The lump-breaking chopper of a granulator and its 11 kW motor are taken out through the machine's end wall. A removable cover is needed for that opening, and it must also let in cooling air.

- Quantity: 12 a year.
- Opening 1214 x 524 mm; its centre is the datum, y up.
- M6 threads in the wall: x = ±190 and ±570 at y = ±280, and x = ±630 at y = 0.
- The motor's fan cowl, 314 mm across, ends 88 mm behind the wall's outer face. Its axis lies at x = 0, y = -50.
- A fan elsewhere draws 2000 m³/h through the enclosure. Part of this enters here, the rest through the floor.
- No finger may pass through.
- Two snap-in grips: bodies 86.8 x 34.8 mm, flanges 93 x 41 mm, barbs 3 mm behind the flange.
- A foam gasket seals the border. The outside is wiped wet.

The cover has to pass air but no fingers, so I use many narrow slots. There are 120, each 180 x 6 mm, in six columns and twenty rows. Together they open about 0.129 m². Even if the whole 2000 m³/h came this way, it would enter at only 0.556/0.129 = 4.3 m/s. The field faces most of the motor's cowl. Strips 12 mm high stay between the rows, and 20 mm between the columns.

The sheet is 304, which needs no paint against wet wiping, and 3 mm thick to suit the grips' barbs. Slots, windows and outline come from one laser cut.

At 1290 x 600 mm it laps the opening by 38 mm on every side, and the slots end inside the opening, clear of the gasket. Ten 7 mm holes match the wall's threads. The grips sit above the slots at y = 219, over the centre of mass, so the hatch hangs upright when it is lifted off.

The model, in FreeCAD:

```python
"""Chopper hatch."""

import FreeCAD as App
import Part
from FreeCAD import Vector

SKIN = 3
PANEL_R = 55
PANEL_EDGE = (15, 20)
GRIP_W, GRIP_H, GRIP_RIM, GRIP_AT = 93, 41, 3, (245, 219)
HATCH_W = 1290
HATCH_H = 600
HATCH_PITCH = 380
AIR_SLOT, AIR_SLOTS = (180, 6), (6, 20)  # room air comes in behind the chopper motor's fan


def pair(span):
    return [Vector(x * span / 2, 0, 0) for x in (-1, 1)]


def plate(w, h, at=Vector(0, 0, 0)):
    """A plate of the skin's thickness, centred on at."""
    return Part.makeBox(w, h, SKIN, at - Vector(w / 2, h / 2, 0))


def slot(length, width):
    """A round-ended slot along x, as deep as the skin."""
    r = width / 2
    x = length / 2 - r
    edges = [
        Part.LineSegment(Vector(-x, -r, 0), Vector(x, -r, 0)).toShape(),
        Part.Arc(Vector(x, -r, 0), Vector(x + r, 0, 0), Vector(x, r, 0)).toShape(),
        Part.LineSegment(Vector(x, r, 0), Vector(-x, r, 0)).toShape(),
        Part.Arc(Vector(-x, r, 0), Vector(-x - r, 0, 0), Vector(-x, -r, 0)).toShape(),
    ]
    return Part.Face(Part.Wire(edges)).extrude(Vector(0, 0, SKIN))


HATCH_HOLES = [Vector((k - 1.5) * HATCH_PITCH, s * (HATCH_H / 2 - PANEL_EDGE[1]), 0) for s in (-1, 1) for k in range(4)] + pair(HATCH_W - 2 * PANEL_EDGE[0])
GRIPS = [Vector(s * GRIP_AT[0], GRIP_AT[1], 0) for s in (-1, 1)]

hatch = plate(HATCH_W, HATCH_H)
corners = [e for e in hatch.Edges if e.BoundBox.ZLength > SKIN / 2]
hatch = hatch.makeFillet(PANEL_R, corners)

air_slot = slot(*AIR_SLOT)
columns, rows = AIR_SLOTS
openings = [
    air_slot.translated(Vector((i - (columns - 1) / 2) * (AIR_SLOT[0] + 20), (j - (rows - 1) / 2) * 3 * AIR_SLOT[1], 0))
    for i in range(columns)
    for j in range(rows)
]
openings += [plate(GRIP_W - 2 * GRIP_RIM, GRIP_H - 2 * GRIP_RIM, at) for at in GRIPS]
openings += [Part.makeCylinder(7 / 2, SKIN, hole) for hole in HATCH_HOLES]

result = hatch.cut(openings)
Part.show(result)
```
